Inside a small battery case a lithium pouch cell of 6.2 g must not knock against hard parts when the toy falls 1 m. One cushion goes at each end of the cell, and the same piece should serve both.

- The cell's end face is 17 mm wide and 8 mm high, with its four corners rounded by 1.5 mm.
- The gap between the end face and the hard part beyond it is 1.5 mm.
- At one end two metal tabs leave the face at mid height, 5.0 mm to either side of the middle. Each is 2.0 mm wide and 0.2 mm thick and runs straight on through the gap.
- Ribs beside the gap leave 15.3 mm of free width. At the tabs' end they come within 0.25 mm of the cell's face.
- Double-sided tape holds the cell's flat underside, 14 x 25 mm, to the case's floor.
- The cushion must stay in place while the cell is laid into the case.

Need: 400,000 a year.

Foam is the obvious cushion for so light a cell, and a flat piece is cheapest cut from sheet with a die. Sheet with an adhesive back lets the pad stick to the cell before it goes into the case.

The pad is 1.5 mm thick, so it fills the gap without squeezing the cell. It measures 15.2 x 7.6 mm: just inside the ribs, and a little lower than the cell, so it carries most of the end face and doesn't stand out above or below. Its corners are rounded by 0.5 mm.

The pad can't take a fall of 1 m alone. The cell then brings 0.061 J. If the toy itself gives 1 mm as it lands, stopping the cell takes 61 N on average, and more if it gives less. Over the pad's 110 mm² that is 0.55 MPa, which crushes soft foam flat. The tape under the cell must carry this load: over 350 mm² it is 0.17 MPa, which good double-sided tape should bear for a moment. A drop test of the filled case has yet to confirm it. The pads fill the gaps, so that the cell gets no run-up if the tape gives a little. But the tape must give less than 0.25 mm: beyond that the sides of the cell's face, which the pad leaves bare, strike the ribs at the tabs' end. The drop test must show this too.

Two slots of 2.8 x 1.0 mm let the tabs through with 0.4 mm on every side, enough to thread them without bending. They lie symmetrically, so the pad fits either way up. At the other end they stay empty, which costs nothing and saves a second die.

CAD program (CadQuery, mm):

```python
"""Cell pad."""

import cadquery as cq

PAD_W, PAD_H, PAD_T, PAD_SLOT = 15.2, 7.6, 1.5, (2.8, 1.0)  # foam at both ends of the cell
CELL_TAB_Y = 5.0
FOAM_CORNER = 0.5

result = (
    cq.Workplane("XY")
    .rect(PAD_H, PAD_W)
    .extrude(PAD_T)
    .edges("|Z")
    .fillet(FOAM_CORNER)
    .cut(
        cq.Workplane("XY")
        .pushPoints([(0, CELL_TAB_Y), (0, -CELL_TAB_Y)])
        .slot2D(*PAD_SLOT, angle=90)
        .extrude(PAD_T)
    )
)
```
